Inside a robot's elbow, a small servo motor drives a hollow pulley by a toothed belt. This part carries the motor and lets the belt be tensioned.

Take the pulley's axis as datum. The motor's axis lies 48.3 mm from it. Two faced bosses with M6 threads stand 40 mm to either side, square to the line of centres, and the belt runs 14.5 mm behind their faces; the motor stands in front of them. The motor weighs 1.5 kg and has a 60 mm square flange, a 50 mm spigot and four M5 clearance holes on a 70 mm circle. The holes are in the flange's corners, and to clear the housing's walls one diagonal of the flange lies along the line of centres. Cables leave the pulley's bore through a slit bush of 32 mm outside diameter, centred 8 mm beyond the datum, away from the motor. Its two M3 screws lie 2 mm from the datum toward the motor, 23 mm to each side. Peak belt pull is 240 N. The space is dry and closed; 1,000 a year.

Everything fastens in one plane, so a flat plate is enough. It is laser cut from 5 mm S235 and zinc-plated. That thickness gives an M5 thread six turns, so the motor's screws need no nuts.

The spigot hole is 50.4 mm. The two M6 holes are slots along the line of centres, which let the motor move 2 mm either way to tension the belt. Two M6 screws clamped to about 9 kN each hold 2 × 9 × 0.15 = 2.7 kN by friction, far above the belt's pull.

The cables come through where a simple plate would have metal. The edge therefore has a round notch of 16.3 mm radius, open on the side away from the motor, and the bush sits in it with 0.3 mm of clearance. Two ears reach past the notch to the bosses. The motor screw next to the notch lies on the line of centres, with about 2.5 mm of metal between its thread and the notch.

The model, in build123d:

```python
"""Motor bracket. The origin is on the motor's axis, in the face that lies on the bosses.

The pulley's axis, the brief's datum, is at x = -48.3; the motor is toward +z and the belt toward -z.
"""

import math
from collections import namedtuple
from build123d import *

CENTRE = (0, 0)
PITCH = {3: 0.5, 4: 0.7, 5: 0.8, 6: 1, 8: 1.25, 10: 1.5, 12: 1.75}
CLEARANCE = {3: 3.4, 4: 4.5, 5: 5.5, 6: 6.6, 8: 9, 10: 11, 12: 13.5}
DRILL_POINT = 0.3  # height of a 118 degree point, in diameters
Facing = namedtuple("Facing", "name axis corners start end")
Pocket = namedtuple("Pocket", "name axis corners start end")
Bore = namedtuple("Bore", "name axis centre d start end open lead_in spigot", defaults=(0, 0, 0))  # open: the hole that is there before
Reamed = namedtuple("Reamed", "name axis points d start end through", defaults=(False,))
Tapped = namedtuple("Tapped", "name axis points d start end through fine", defaults=(False, 0))


def level(axis, at):
    return {"X": Plane.YZ.offset(at), "Y": Plane.XZ.offset(-at), "Z": Plane.XY.offset(at)}[axis]


def spot(axis, point, at):
    return level(axis, at).from_local_coords(tuple(point))


def polar(radius, angle, centre=CENTRE):
    return centre[0] + radius * math.cos(math.radians(angle)), centre[1] + radius * math.sin(math.radians(angle))


def bolt_circle(d, count, start=0, centre=CENTRE):
    return [polar(d / 2, start + 360 * k / count, centre) for k in range(count)]


def grid(us, vs):
    return [(u, v) for u in us for v in vs]


def disc(d, centre=CENTRE):
    return [(*centre, d / 2)]


def filleted(*points):
    """The corner circles of an anticlockwise polygon of points (u, v) or (u, v, fillet)."""
    corners = []
    for before, point, after in zip(points[-1:] + points[:-1], points, points[1:] + points[:1]):
        here, r = Vector(point[:2]), point[2] if len(point) > 2 else 0
        back, on = (Vector(before[:2]) - here).normalized(), (Vector(after[:2]) - here).normalized()
        sine = on.cross(back).Z
        centre = here + (back + on) * (r / abs(sine)) if r else here
        corners.append((centre.X, centre.Y, math.copysign(r, sine)))
    return corners


def arcs(corners):
    """Start, middle and end of the arc at each corner."""
    normals = [math.degrees(math.atan2(b[1] - a[1], b[0] - a[0]) - math.acos((a[2] - b[2]) / math.dist(a[:2], b[:2]))) for a, b in zip(corners, corners[1:] + corners[:1])]
    for (u, v, r), first, last in zip(corners, normals[-1:] + normals[:-1], normals):
        sweep_angle = (last - first) % 360 - 360 * (r < 0)
        yield [polar(r, first + sweep_angle * share, (u, v)) for share in (0, 0.5, 1)]


def outline(corners):
    if len(corners) == 1:
        return Wire.make_circle(corners[0][2], Plane((*corners[0][:2], 0), x_dir=(0.6, -0.8, 0)))
    bends, edges = list(arcs(corners)), []
    for corner, bend, following in zip(corners, bends, bends[1:] + bends[:1]):
        if corner[2]:
            edges.append(Edge.make_three_point_arc(*bend))
        edges.append(Edge.make_line(bend[2], following[0]))
    return Wire(edges)


def prism(axis, corners, start, end):
    return Solid.extrude(level(axis, start) * Face(outline(corners)), spot(axis, CENTRE, end - start))


def drill_size(cut):
    """Diameter and full depth of the hole that is drilled for a feature."""
    depth = abs(cut.end - cut.start)
    if isinstance(cut, Tapped):
        pitch = cut.fine or PITCH[cut.d]
        return round(cut.d - pitch, 1), depth + 3 * pitch * (not cut.through)
    if isinstance(cut, Reamed):
        return cut.d - (0.2 if cut.d <= 13 else 0.5), depth + (not cut.through)
    return cut.d, depth


def removed(cut):
    """The solids that a machined feature takes away."""
    if isinstance(cut, (Facing, Pocket)):
        return [prism(cut.axis, cut.corners, cut.start, cut.end)]
    r, depth = cut.d / 2, abs(cut.end - cut.start)
    if isinstance(cut, Bore) and cut.spigot:
        profile = [(cut.spigot / 2 - cut.lead_in, 0), (r, 0), (r, depth), (cut.spigot / 2, depth), (cut.spigot / 2, cut.lead_in)]
    elif isinstance(cut, Bore) and cut.lead_in:
        profile = [(0, 0), (r + cut.lead_in, 0), (r, cut.lead_in), (r, depth), (0, depth)]
    elif isinstance(cut, (Tapped, Reamed)) and not cut.through:
        d, drilled = drill_size(cut)
        profile = [(0, 0), (r, 0), (r, depth), (d / 2, depth), (d / 2, drilled), (0, drilled + DRILL_POINT * d)]
    else:
        profile = [(0, 0), (r, 0), (r, depth), (0, depth)]
    tool = Solid.revolve(Face(Wire.make_polygon([(radius, 0, z) for radius, z in profile])), 360, Axis.Z)
    way = spot(cut.axis, CENTRE, cut.end - cut.start)
    return [Plane(spot(cut.axis, point, cut.start), z_dir=way) * tool for point in ([cut.centre] if isinstance(cut, Bore) else cut.points)]


def machine(cuts, turn=Location()):
    """Cuts machined features, one after the other, from the part that is being built."""
    for cut in cuts:
        add([turn * solid for solid in removed(cut)], mode=Mode.SUBTRACT)


Motor = namedtuple("Motor", "frame corners flange body body_corners length cap pilot pilot_height circle screw shaft collar shaft_length key socket")
WRIST_MOTOR = Motor(60, 79, 8, 59, 72, 117, 0, 50, 3, 70, 5, 14, 5, 25, (5, 16), 82)
Pulley = namedtuple("Pulley", "teeth steps screw")  # the step without a diameter is the toothed one
HOLLOW_PULLEY_TEETH = 36
PULLEY = Pulley(24, [(18, 0, 1), (26, 1, 8.5), (42, 8.5, 9.5), (None, 9.5, 19.5), (42, 19.5, 20.5)], 4)
SMALL_PULLEY = Pulley(20, [*PULLEY.steps[:2], (36, 8.5, 9.5), (None, 9.5, 19.5), (36, 19.5, 20.5)], 4)
Belt = namedtuple("Belt", "teeth centres driven driving")
BELT_4 = Belt(48, 48.3, HOLLOW_PULLEY_TEETH, SMALL_PULLEY.teeth)
Plate = namedtuple("Plate", "corners thickness windows drilled", defaults=((),))  # windows: outlines that are cut out with it
BRACKET_THICKNESS = 5
BRACKET_SPAN = 80
BRACKET_EAR = [(0, 41, 7), (-BELT_4.centres - 11, 49, 8), (-BELT_4.centres - 11, 32, 6)]
GUIDE_OD = 32
GUIDE_OFFSET = 8
GUIDE_AT = -BELT_4.centres - GUIDE_OFFSET
GUIDE_HOLES = grid((10,), (-23, 23))
BRACKET_CORNERS = filleted((42, 0, 7), *BRACKET_EAR, (GUIDE_AT + 20, 0), *[(u, -v, r) for u, v, r in BRACKET_EAR[::-1]])
MOTOR_BRACKET = Plate([*BRACKET_CORNERS[:4], (GUIDE_AT, 0, -GUIDE_OD / 2 - 0.3), *BRACKET_CORNERS[5:]], BRACKET_THICKNESS,
                      [disc(WRIST_MOTOR.pilot + 0.4), *[[(u - BELT_4.centres, side * BRACKET_SPAN / 2, CLEARANCE[6] / 2) for u in (-2, 2)] for side in (-1, 1)]],
                      [Tapped("motor screws", "Z", bolt_circle(WRIST_MOTOR.circle, 4), 5, 0, BRACKET_THICKNESS, True),
                       Tapped("guide screws", "Z", [(GUIDE_AT + u, v) for u, v in GUIDE_HOLES], 3, 0, BRACKET_THICKNESS, True)])  # the slots, along the line of centres, tension belt 4
plate = MOTOR_BRACKET
flange = None

t = plate.thickness
with BuildPart() as part:
    with BuildSketch():
        add(Face(outline(plate.corners)))
        for window in plate.windows:
            add(Face(outline(window)), mode=Mode.SUBTRACT)
    extrude(amount=t)
    if flange:
        with BuildSketch(Plane.YZ.offset(flange.x0)):
            with Locations((flange.y, 2 * t)):
                Circle(2 * t)
                Circle(t, mode=Mode.SUBTRACT)
                Rectangle(2 * t, 2 * t, align=(Align.MIN, Align.MAX), mode=Mode.INTERSECT)
            with Locations((flange.y + t, 2 * t)):
                Rectangle(t, flange.height - 2 * t, align=Align.MIN)
        extrude(amount=flange.x1 - flange.x0)
    machine(plate.drilled)

result = part.part
```
